In a drone's nose a 1.1 kg battery, 65 mm wide and 165 mm long, slides down a 22 degree slope to a stop and rests on this part, which sees 32 N in a 3 g landing; 24 are needed a year. Distances run aft along the slope from the battery's front end: the stop wall's face is at -3 mm, 2.5 mm thick, with a slot 30.3 x 3.3 mm for the part's front end, a bulkhead opening 74 mm wide lies at about 9 mm, and the pod's walls are 84 mm apart at 20 mm and 96 mm apart at 50 mm. Two upright supports, 3 mm thick at 18 mm each side of the centre line, carry it from 20 to 139 mm, and two straps, 20 mm wide and 1.5 mm thick, go round battery and part at 70 and 120 mm, through notches 22 mm long and 2.5 mm deep in the supports' top edges.

The load is light and well supported, so a flat plate is enough: 3 mm plywood, laser-cut, which also fits the stop wall's slot. A 30 mm tongue enters that slot and fixes the front end without screws.

The front is 68 mm wide, leaving 3 mm each side in the bulkhead. The strap slots sit beside the battery and reach 34.75 mm from the centre, so at 68 mm they would break through the edge. From 42 to 50 mm the plate therefore widens to 84 mm, which leaves 7 mm of wood outside each slot. The slots are 22 x 3 mm, for straps of 20 x 1.5 mm.

The plate ends at 146 mm, just past its supports, and the battery's last 19 mm overhang. A slot of 116 x 26 mm down the middle takes out about 6 g. It stops 3.5 mm short of the supports' inner faces, so both keep their full glue width.

The model, in FreeCAD:

```python
"""Battery tray. A slide for the battery: it runs through the nose's bulkhead, and its tongue lies in the stop wall."""

import FreeCAD as App
import Part
from FreeCAD import Vector

PLY = 3  # ribs, formers, trays
BATTERY = (65, 165, 50)
TRAY_LONG, TRAY_W, TRAY_TONGUE, CHEEK_X = 146, (68, 84), 30, 18
STRAP, STRAP_AT = (20, 1.5), (70, 120)  # along the tray, each side of the pack's middle
STOP_PAD = (50, 24, 3)
STOP_WALL = 2.5


def mirrored(points):
    """A half outline, closed by its image across x = 0."""
    return [*points, *((-x, y) for x, y in reversed(points)), points[0]]


STOP_FACE = -STOP_PAD[2]

narrow, wide = (width / 2 for width in TRAY_W)
flare = STRAP_AT[0] - STRAP[0]
bottom = -PLY / 2
up = Vector(0, 0, PLY)

outline = mirrored([(TRAY_TONGUE / 2, STOP_FACE - STOP_WALL), (TRAY_TONGUE / 2, STOP_FACE), (narrow, STOP_FACE), (narrow, flare - 8), (wide, flare), (wide, TRAY_LONG)])
tray = Part.Face(Part.makePolygon([Vector(x, y, bottom) for x, y in outline])).extrude(up)

# strap slots
strap_long = STRAP[0] + 2
cutters = []
for y in STRAP_AT:
    for s in (1, -1):
        x = s * (BATTERY[0] + STRAP[1]) / 2
        cutters.append(Part.makeBox(PLY, strap_long, PLY, Vector(x - PLY / 2, y - strap_long / 2, bottom)))

# round-ended opening along the middle
r = (2 * CHEEK_X - 10) / 2
half = (TRAY_LONG - 30) / 2 - r
y0, y1 = TRAY_LONG / 2 - half, TRAY_LONG / 2 + half
slot = Part.Wire([
    Part.LineSegment(Vector(r, y0, bottom), Vector(r, y1, bottom)).toShape(),
    Part.Arc(Vector(r, y1, bottom), Vector(0, y1 + r, bottom), Vector(-r, y1, bottom)).toShape(),
    Part.LineSegment(Vector(-r, y1, bottom), Vector(-r, y0, bottom)).toShape(),
    Part.Arc(Vector(-r, y0, bottom), Vector(0, y0 - r, bottom), Vector(r, y0, bottom)).toShape(),
])
cutters.append(Part.Face(slot).extrude(up))

result = tray.cut(cutters)
Part.show(result)
```
